Four of these hold up the deck that a robot arm stands on, inside a welded steel cabinet; that makes 800 a year.

Each stands on a steel rail, on an axis 18 mm from the rail's nearer side and 17 mm from its end, and will be joined to it for good. The deck's underside is 168.6 mm above the rail. The deck is 15.9 mm thick and is held from above by one countersunk M8 × 30 screw per column, since it comes off for service.

The columns form a rectangle of 640 × 420 mm. Arm, deck and goods weigh about 82 kg. The arm can put a tilting moment of 330 N m on the deck in any direction, and braking pushes the deck sideways with 180 N.

Across the 420 mm spacing, 330 N m gives 330 / 0.42 / 2 = 393 N per column, up or down; aslant, the worst column gets 470 N. The weight adds about 200 N, which makes some 670 N. On a 22.2 mm round bar that is under 2 MPa.

Sway is the other load. A quarter of 180 N at the top gives 7.6 N m at the foot, about 7 MPa. Strength is no issue; the diameter gives a stiff post, room for a thread in its end and an easy weld all round.

So it is plain S235 bar, faced to 168.6 mm in the lathe. Turning makes the length and the square ends in one go, and four equal lengths keep the deck flat. Both ends have a 0.8 mm chamfer.

The top is tapped M8, 20 mm deep. The deck screw reaches about 14 mm into it.

CAD program (FreeCAD, mm):

```python
"""Frame column."""

import FreeCAD as App
import Part
from FreeCAD import Vector

PITCH = {2: 0.4, 2.5: 0.45, 3: 0.5, 4: 0.7, 5: 0.8, 6: 1, 8: 1.25, 10: 1.5}  # ISO 261
THIN = 1.52
BAR = 9.53
BASE_H = 352
POST_THREAD = 20
POST_PROUD = 0.5
CAB_Z = BASE_H + POST_PROUD
DECK_TOP = 548
DECK_T = 15.88
CAB_TOP = DECK_TOP - DECK_T
COLUMN_D = 22.225
RAIL_TOP = CAB_Z + THIN + BAR


def drill(shape, place, d, depth):
    return shape.cut(Part.makeCylinder(d / 2, depth, place - Vector(0, 0, depth)))


def tap(shape, place, thread, depth):
    """A blind thread, with the tap drill going on beneath it."""
    shape = drill(shape, place, thread, depth)
    return drill(shape, place, round(thread - PITCH[thread] + 0.01, 1), depth + 2 * PITCH[thread])


column = Part.makeCylinder(COLUMN_D / 2, CAB_TOP - RAIL_TOP)
column = column.makeChamfer(0.8, [e for e in column.Edges if isinstance(e.Curve, Part.Circle)])
column = tap(column, Vector(0, 0, CAB_TOP - RAIL_TOP), 8, POST_THREAD)

result = column
Part.show(result)
```
